Please design the petrol tank for a mower that bounces over banks: at least 6 litres, 300 a year, with no budget for a costly mould.

It stands in a bay at the rear right. Datum is where the bulkhead's rear face meets the bay's floor, on the machine's middle line. The bay runs from 86 to 308 mm to the right, where the ends of screws stand out of the side wall. Its floor is 118 mm deep; from there the back slopes outward to 164 mm at 161 mm up. The roof is 314 mm up at the bulkhead, falls 8 degrees, and curves down to the back with a 123 mm radius centred 43 back and 184 up.

An opening in the roof, 44 to 120 back and 90 to 275 right, gives access to the cap. This is vented and 60 mm across, stands 16 mm above the rim and fits a 40 mm bore in a 3.5 mm wall. A push-in tap needs a 16 mm hole in the front, 140 right and 27 up.

Six litres in this bay means following its shape, so the tank's side profile repeats the sloping back and is bevelled under the roof's curve. It is 212 mm wide, from 90 to 302 mm to the right. It holds about 6.8 litres to the brim.

Rotational moulding suits 300 a year: the mould sees no pressure and is cheap, and the hollow comes in one piece without a seam to leak. I use HDPE with a 3.5 mm wall, which also matches the cap's grip; the shell weighs about 0.72 kg. Edges have a 14 mm outer radius, so that powder flows into them and the wall doesn't thin there.

The neck stands 78 mm back and 196 mm right, well inside the roof's opening. Its rim is 284 mm up, which leaves the cap just under the cover. It is 50 mm outside, and is opened to 40 mm after moulding; the tap's hole is drilled then too. The flat top in front of and beside the neck gives a hold-down plate its seat.

The tank doesn't fill the bay's width, because it grows. HDPE swells by about 2 % in petrol, which is 2 mm at each side, and the flat sides bulge by about 1 mm more. There is 4 mm to spare at the left and 6 mm at the right, so about 1 mm and 3 mm remain. A tank 218 mm wide would have only 1 mm to spare at the left and 3 mm at the right, where the wall would come to rub on the screws' ends. The narrower one costs 0.2 litres, and leaves well over 6.

The part in build123d (millimetres):

```python
"""Fuel tank. x runs back, y to the right and z up; the brief's datum lies at (368, -196, 297)."""

import math
from build123d import *

SKIN_T = 2
BULKHEAD_X = 366
BOX_X = BULKHEAD_X + SKIN_T
TANK_LINE = ((372, 297), (483, 297), (527, 455), (527, 503), (492, 556), (372, 556))
TANK_Y, TANK_WALL, TANK_ROUND, NECK, NECK_AT, NECK_TOP = (90, 302), 3.5, 14, (50, 40), (446, 196), 581  # in petrol, the tank grows by about 3 at each side
NECK_BLEND, NECK_ROUND = 3, 4.5
TAP_AT = (140, 324)
TAP_D = 16
TANK_TOP = TANK_LINE[-1][1]
CUT = Mode.SUBTRACT


def nearest(vertices, *points):
    return [min(vertices, key=lambda v: math.dist((v.X, v.Y), p)) for p in points]


def rod(diameter, start, end):
    way = Vector(end) - Vector(start)
    return Solid.make_cylinder(diameter / 2, way.length, Plane(start, z_dir=way))


def turned(*outline):
    """A piece turned about z from its half section (radius, z); a third number rounds that corner."""
    with BuildPart() as piece:
        with BuildSketch(Plane.XZ) as section:
            Polygon(*[corner[:2] for corner in outline], align=None)
            for corner in outline:
                if corner[2:]:
                    fillet(nearest(section.vertices(), corner[:2]), corner[2])
        revolve(axis=Axis.Z)
    return piece.part


def tank_form(inset):
    """The tank as a solid, so far inside its outer face, centred on y = 0."""
    half = (TANK_Y[1] - TANK_Y[0]) / 2
    with BuildPart() as form:
        with BuildSketch(Plane.XZ):
            Polygon(*TANK_LINE, align=None)
            if inset:
                offset(amount=-inset, kind=Kind.INTERSECTION)
        extrude(amount=half - inset, both=True)
        fillet(form.edges(), TANK_ROUND - inset)
        neck, shoulder = NECK[0] / 2 - inset, TANK_TOP - inset
        with Locations((NECK_AT[0], 0)):
            add(turned((0, shoulder - 5), (neck + 8, shoulder - 5), (neck + 8, shoulder), (neck, shoulder, NECK_BLEND + inset), (neck, NECK_TOP - inset, NECK_ROUND - inset), (0, NECK_TOP - inset)))
    return form.part


with BuildPart() as tank:
    add(tank_form(0))
    add(tank_form(TANK_WALL), mode=CUT)
    add(rod(NECK[1], (NECK_AT[0], 0, TANK_TOP), (NECK_AT[0], 0, NECK_TOP)), mode=CUT)
    add(rod(TAP_D, (BOX_X, TAP_AT[0] - NECK_AT[1], TAP_AT[1]), (BOX_X + 20, TAP_AT[0] - NECK_AT[1], TAP_AT[1])), mode=CUT)

result = tank.part
```
